Thin leads leave a tilting camera head and pass through a milled aluminium passage to the electronics. They twist each time the head moves, and must not rub on the passage's edges.

The passage is 21.6 mm high. A printed plate covers it 7.8 mm above its floor, on legs that leave a slot 3.4 mm wide across the passage for this piece. The leads should cross at 3.8 mm from the floor and 3.5 mm above mid-height: five of 0.6 mm from the head, and two of 1 mm from a laser and a microphone that are fixed and don't twist theirs. Some already have plugs on when they are laid in. The side that faces the plate is still open then.

No load but the leads' own movement. It must stay supple from −20 to +60 °C. 300 a year.

Soft silicone keeps its give at −20 °C and doesn't chafe the leads. A flat block fills the passage, so I cut it by laser from 3 mm sheet: no tool, and the plate's legs pass it with 0.2 mm to spare on each side.

The outline is 7.8 × 21.6 mm, the full section under the plate, so the block can't shift; adhesive holds it. The eye is a rounded slot, 3 mm wide and 6.6 mm high, centred where the leads cross. It lets them lie above one another and move a little as they twist.

A 0.4 mm slit runs from the eye to the plate's side. The leads are pressed in through it, so no plug has to pass the eye. The plate then closes the slit's mouth.

The model, in CadQuery:

```python
"""Grommet. Slit from the side; it stands across the cable passage and keeps the twisting leads off its edges.
The passage's floor is at x = -21.5, the plate at x = -29.3 and mid-height at y = 0, with y upward; z runs along the passage."""

import cadquery as cq

TRAIN_FLOOR_X = 30
SIDE_ROOM_W = 10.8
CABLE_WAY_X = 21.5
GROMMET = 3
GROMMET_EYE = (-25.3, 3.5)
GROMMET_SLOT = (6.6, 3)
GUARD_X = 29.3

body = (
    cq.Workplane("XY", origin=(-(GUARD_X + CABLE_WAY_X) / 2, 0, 0))
    .rect(GUARD_X - CABLE_WAY_X, 2 * SIDE_ROOM_W)
    .extrude(GROMMET)
    .edges("|Z")
    .fillet(0.5)
)

eye = cq.Workplane("XY", origin=(*GROMMET_EYE, 0))
slot = eye.slot2D(*GROMMET_SLOT, angle=90).extrude(GROMMET)
slit = eye.center(-TRAIN_FLOOR_X / 2, 0).rect(TRAIN_FLOOR_X, 0.4).extrude(GROMMET)

result = body.cut(slot).cut(slit)
```
